- Holds the small shaft that brings drive into a robot's wrist, and is also the wrist's journal in one prong of the forearm's fork.
- Datum: wrist centre, distances outward along the tilt axis, in mm.
- Wrist housing: Ø56 bore, flat face at 41, six M3 threads evenly spaced on Ø64.
- Shaft: two 12 × 24 × 6 bearings starting at 39 and 51; a 15 × 24 × 5 seal from 33 keeps the wrist's grease in.
- Prong: a 42 × 52 × 4 seal at 45.2 to 49.2, and a 40 × 52 × 7 bearing at 49.6 to 56.6. Their bush starts at 45.2 within Ø56 and at 46.5 outside it.
- It goes in through the prong's Ø73 bore.
- Load: about 0.9 kN radial from the payload at 3 g. Turns through ±140°.
- 800 a year.

Every working surface here is round and on one axis, so the part is turned from 6061-T6. Inner and outer seats stay concentric, which keeps the shaft true to the tilt axis.

Outside, a Ø56 pilot enters the wrist. A Ø71 flange follows, small enough for the Ø73 bore and only 3.5 mm thick, so that six low-headed M3 screws fit under the bush. Then come the Ø42 seal track and the bearing's seat, 0.01 mm over 40 for a light press. The part needs hard anodising, because a seal lip would soon groove bare aluminium. Only the Ø42 track gets it, and the rest is masked: a layer 0.05 mm thick adds about 0.05 mm to an outside diameter and takes as much off a bore. The pilot would then grow from 55.97 to 56.02 mm and could jam in its bore, and each bearing seat would press by 0.06 mm instead of 0.01.

Inside, both bearing seats are Ø24 less 0.01 mm, with a Ø21 shoulder between them that sets the bearings 6 mm apart. The shaft seal shares the inner bore.

The wall between the Ø24 and Ø40 seats is 8 mm, ample for 0.9 kN acting close to the flange.

The part in CadQuery (millimetres):

```python
"""Bevel cartridge."""

import cadquery as cq

CLEARANCE = {3: 3.4, 4: 4.5, 5: 5.5, 6: 6.6, 8: 9, 10: 11, 16: 18}  # ISO 273
LEAD = 0.5
FIT = 0.03  # off a spigot that slides into an H7 seat
RING_GRIP = 0.02

FORK_BEARING = (40, 52, 7)
FORK_BEARING_Z = (49.6, 56.6)
FORK_SEAL = (42, 52, 4)
FORK_END = 58
WRIST_SIDE = 41
BEVEL_BEARING = (12, 24, 6)
BEVEL_BEARINGS_Z = (39, 51)
CARTRIDGE_PILOT, CARTRIDGE_Z, BEVEL_SEAT = 56, 33, BEVEL_BEARING[1] - RING_GRIP / 2

pilot_r = (CARTRIDGE_PILOT - FIT) / 2
flange_r, flange_top = 71 / 2, 44.5
seal_r = FORK_SEAL[0] / 2
journal_r = (FORK_BEARING[0] + RING_GRIP / 2) / 2
seat_r = BEVEL_SEAT / 2
bore_r, bore_z = 21 / 2, 45

# The (radius, z) corners of each side, with z rising
outer = [
    (pilot_r - LEAD, CARTRIDGE_Z),
    (pilot_r, CARTRIDGE_Z + LEAD),
    (pilot_r, WRIST_SIDE),
    (flange_r - LEAD, WRIST_SIDE),
    (flange_r, WRIST_SIDE + LEAD),
    (flange_r, flange_top - LEAD),
    (flange_r - LEAD, flange_top),
    (seal_r, flange_top),
    (seal_r, FORK_BEARING_Z[0] - (seal_r - journal_r)),
    (journal_r, FORK_BEARING_Z[0]),
    (journal_r, FORK_END - LEAD),
    (journal_r - LEAD, FORK_END),
]
inner = [
    (seat_r + LEAD, CARTRIDGE_Z),
    (seat_r, CARTRIDGE_Z + LEAD),
    (seat_r, bore_z),
    (bore_r + LEAD, bore_z),
    (bore_r, bore_z + LEAD),
    (bore_r, BEVEL_BEARINGS_Z[1] - LEAD),
    (bore_r + LEAD, BEVEL_BEARINGS_Z[1]),
    (seat_r, BEVEL_BEARINGS_Z[1]),
    (seat_r, FORK_END - LEAD),
    (seat_r + LEAD, FORK_END),
]

body = (
    cq.Workplane("XZ")
    .polyline(outer + inner[::-1])
    .close()
    .revolve(360, (0, 0, 0), (0, 1, 0))
)

# Screw passages through the flange
passages = (
    cq.Workplane("XY", origin=(0, 0, flange_top))
    .polarArray(64 / 2, 0, 360, 6)
    .circle(CLEARANCE[3] / 2)
    .extrude(-(flange_top - WRIST_SIDE + 0.5))
)

result = body.cut(passages)
```
